On a powered glove, clips hold an air bellows down on a cloth strip along each finger. Design the base that anchors one clip to the strip.

Datum: the strip's top, at the clip's centre; x along the finger. The clip is 5.8 mm long and straddles the bellows. Its two legs stand on the strip, 14.5 mm apart inside and 17 mm outside. Near the bottom each leg has a barb, 0.65 mm deep, with a flat top 1.5 mm above the strip. The bellows' neck leaves 4.4 mm of height over the strip, but only within x = ±3. Beyond that its folds come down to 1.5 mm. The strip is 19 mm wide. The bellows lifts each clip with up to 9 N. The strip is soft and the base must be fixed to it before the bellows goes on. Quantity: 460,000 a year.

The folds decide the height. The plate is 1.2 mm thick, which clears them by 0.3 mm, and only the two lugs in the middle rise to 3 mm, under the neck.

The plate is 9.4 x 17 mm: as wide as the clip, and long enough to leave 1.7 mm of plate ahead of its legs and behind them. It lies on top of the soft strip, so it doesn't spread the 9 N, which lifts it; the stitches must hold that. A 6 mm notch on each side lets the clip's legs stand on the cloth and keeps them from sliding along the finger. Over each notch a lug carries a ledge at 1.6 mm, 0.1 mm above the barb, with 0.55 mm of overlap. The ledge's outside slopes, so it spreads the legs as the clip is pushed down.

Four 1.4 mm holes at 5 mm pitch take two bar tacks, which carry the lift into the strip, 4.5 N each. I mould it in PA6, which is tough enough for thin ledges. At this volume the tool should be simple: its core rises through the notches and forms the ledges' undersides, so no slides are needed.

The model, in build123d:

```python
"""Holder foot. It is tacked to the flat strip before anything stands over it."""

import math
from build123d import *

HOLDER_L = 6
HOLDER_W = 17
HOLDER_T = 1.25
FOOT_L, FOOT_T, LEDGE_Z, LEDGE = 9.4, 1.2, 1.6, 0.55  # a holder snaps over the ledges of its foot
STITCH_D = 1.4
STITCH_PITCH = 5


def rounded_outline(corners):
    """A flat face through corners (x, y) or (x, y, radius)."""
    points, edges, ends = [Vector(c[0], c[1]) for c in corners], [], []
    for k, corner in enumerate(corners):
        p, r = points[k], corner[2] if len(corner) > 2 else 0
        a, b = (points[k - 1] - p).normalized(), (points[(k + 1) % len(points)] - p).normalized()
        half = math.radians(a.get_angle(b)) / 2
        reach = r / math.tan(half)
        ends.append((p + a * reach, p + b * reach))
        if reach > 0.01:
            edges.append(Edge.make_three_point_arc(p + a * reach, p + (a + b).normalized() * (r / math.sin(half) - r), p + b * reach))
    edges += [Edge.make_line(a[1], b[0]) for a, b in zip(ends, ends[1:] + ends[:1]) if (a[1] - b[0]).length > 1e-6]
    face = Face(Wire(edges))
    return face if face.normal_at().Z > 0 else -face


def stitch_holes(x, across=STITCH_PITCH):
    """The places of four holes about x, for two bar tacks."""
    return [(x + a * STITCH_PITCH / 2, b * across / 2) for a in (-1, 1) for b in (-1, 1)]


LEG_Y = HOLDER_W / 2 - HOLDER_T  # the inside of a holder's legs
BARB_Y = LEG_Y - 0.1 - LEDGE

waist = BARB_Y - 0.15
with BuildPart() as foot:
    with BuildSketch():
        RectangleRounded(FOOT_L, HOLDER_W, 0.6)
        with Locations((0, waist + 2), (0, -waist - 2)):  # the holder's legs stand in these
            Rectangle(HOLDER_L, 4, mode=Mode.SUBTRACT)
        with Locations(*stitch_holes(0)):
            Circle(STITCH_D / 2, mode=Mode.SUBTRACT)
    extrude(amount=FOOT_T)
    lug = [(waist - 1.3, FOOT_T), (waist, FOOT_T), (waist, LEDGE_Z), (BARB_Y + LEDGE, LEDGE_Z), (BARB_Y + LEDGE, LEDGE_Z + 0.4), (waist - 0.1, 3), (waist - 1.1, 3)]
    for side in (-1, 1):
        extrude(Plane.YZ * rounded_outline([(side * y, z) for y, z in lug]), HOLDER_L / 2 - 0.2, both=True)

result = foot.part
```
